On a folding spraying drone, five leads run from the body into one of the arm tubes. Design the seal that closes the tube's inner end round them.

- The tube has a 35 mm bore.
- Leads: two of 4.2 mm for power, one of 2.5 mm for signals and two coaxial ones of 1.8 mm. They can be spread over the bore as suits the seal.
- Their plugs are already fitted, and are too large to pass through a hole of the lead's size.
- It must hold the leads, so that folding the arm doesn't pull at their plugs.
- The tube's inner end lies inside the closed body. Spray mist and washing water can get into the tube at the arm's folding joint; the seal keeps them out of the body, under vibration.
- It can be taken out again for repair.
- This arm is the only one with five leads: 500 a year.

Because the plugs are already on, every hole needs a way in from the side. A flat disc with a slit from each hole to the rim does this, and can be cut from 3 mm EPDM sheet by laser. There is no mould to pay for at 500 a year, and the 0.15 mm slits need only a narrow cut.

The disc is 35.8 mm across for the 35 mm bore. Pushing it in shortens its rim by about 2.5 mm, while the five slits together are only 0.75 mm wide. The squeeze therefore shuts the slits and grips the leads, whose holes have exactly their own diameters.

The two power leads lie 11 mm to either side of the middle; the signal lead is below and the coaxial pair above. Each slit runs straight outward from its hole, so none crosses another lead. Friction alone holds the disc, and it pulls out for repair.

CAD program (CadQuery, mm):

```python
"""Twin grommet."""

import math
import cadquery as cq

TUBE_D, TUBE_WALL = 38, 1.5
GROMMET_SQUEEZE = 0.8
GROMMET_T = 3
GROMMET_SLIT = 0.15
SUPPLY_D = 4.2
THROTTLE_D = 2.5
COAX_D = 1.8
SUPPLY_AT = (11, -3)
THROTTLE_AT = (0, -9)
COAX_AT = (4, 4)


def both_sides(half):
    return [*half, *[(-x, y) for x, y in reversed(half)]]


ARM_LEADS = [*[(SUPPLY_D, spot) for spot in both_sides([SUPPLY_AT])], (THROTTLE_D, THROTTLE_AT)]
AERIAL_LEADS = [(COAX_D, spot) for spot in both_sides([COAX_AT])]
TUBE_BORE = TUBE_D - 2 * TUBE_WALL

bore, thick, leads = TUBE_BORE, GROMMET_T, ARM_LEADS + AERIAL_LEADS
grommet = cq.Workplane("XY").circle((bore + GROMMET_SQUEEZE) / 2).extrude(thick)
for d, (x, y) in leads:
    hole = cq.Workplane("XY").circle(d / 2).extrude(thick).translate((x, y, 0))
    slit = (
        cq.Workplane("XY")
        .box(bore, GROMMET_SLIT, thick, centered=(False, True, False))
        .rotate((0, 0, 0), (0, 0, 1), math.degrees(math.atan2(y, x)))
        .translate((x, y, 0))
    )
    grommet = grommet.cut(hole).cut(slit)

result = grommet
```
